In a telescopic stand a 28 mm riser (28.14 mm painted) slides in a column with a 30 mm bore. Your part fills the space between them at the column's top, guides the riser and ends its upward travel.

Take the column's upper end as datum. A collar closes the space there, with a ledge that covers radii from 14.25 to 16.2 mm. A 4 mm pin comes through the column's wall 12 mm down and reaches in to 14.5 mm radius. The riser's end plug has a rim of 14.8 mm radius, which comes up against your lower end, at times with a 70 N tug. With the riser fully down, that rim's top is 458 mm below the datum.

We want at least 340 mm of travel. The mount, 530 mm above the datum, shouldn't lean more than 5 mm through play. 50,000 a year, dry indoor use.

Length is the real choice here. Travel is 458 mm less the liner, so it could be up to 118 mm long. A longer liner steadies the riser and costs height. At 80 mm the travel is 378 mm.

The section is 29.8 mm outside with a 0.7 mm wall, so the bore is 28.4 mm. Total play across both fits is 0.2 + 0.26 = 0.46 mm. Over 80 mm that lets the mount lean about 0.46/80 x 530 = 3 mm.

The plug's rim overlaps the lower end by 0.6 mm when centred, and a 70 N tug presses there with less than 2 MPa. The thrust goes straight up the wall into the collar's ledge.

Such a plain tube is best extruded in PVC and cut to length. It needs only one 4 mm hole, 12 mm from the top, where the pin keeps it from dropping.

The model, in FreeCAD:

```python
"""Liner."""

import FreeCAD as App
import Part
from FreeCAD import Vector

OVERLAP, LINER_D, LINER_WALL = 80, 29.8, 0.7  # a liner this long keeps tube in tube at full height
COLLAR_STEP = 24
FIX_D = 4
FIX_Z = -36
FIX_TURN = 180

fix_hole = Part.makeCylinder(
    FIX_D / 2, LINER_D, Vector(0, 0, COLLAR_STEP + FIX_Z), Vector(1, 0, 0)
)
fix_hole.rotate(Vector(0, 0, 0), Vector(0, 0, 1), FIX_TURN)

# Hangs in the outer tube's top; the stop plug meets its lower end
base = Vector(0, 0, -OVERLAP)
outer = Part.makeCylinder(LINER_D / 2, OVERLAP, base)
bore = Part.makeCylinder(LINER_D / 2 - LINER_WALL, OVERLAP, base)
liner = outer.cut(bore).cut(fix_hole)

result = liner
Part.show(result)
```
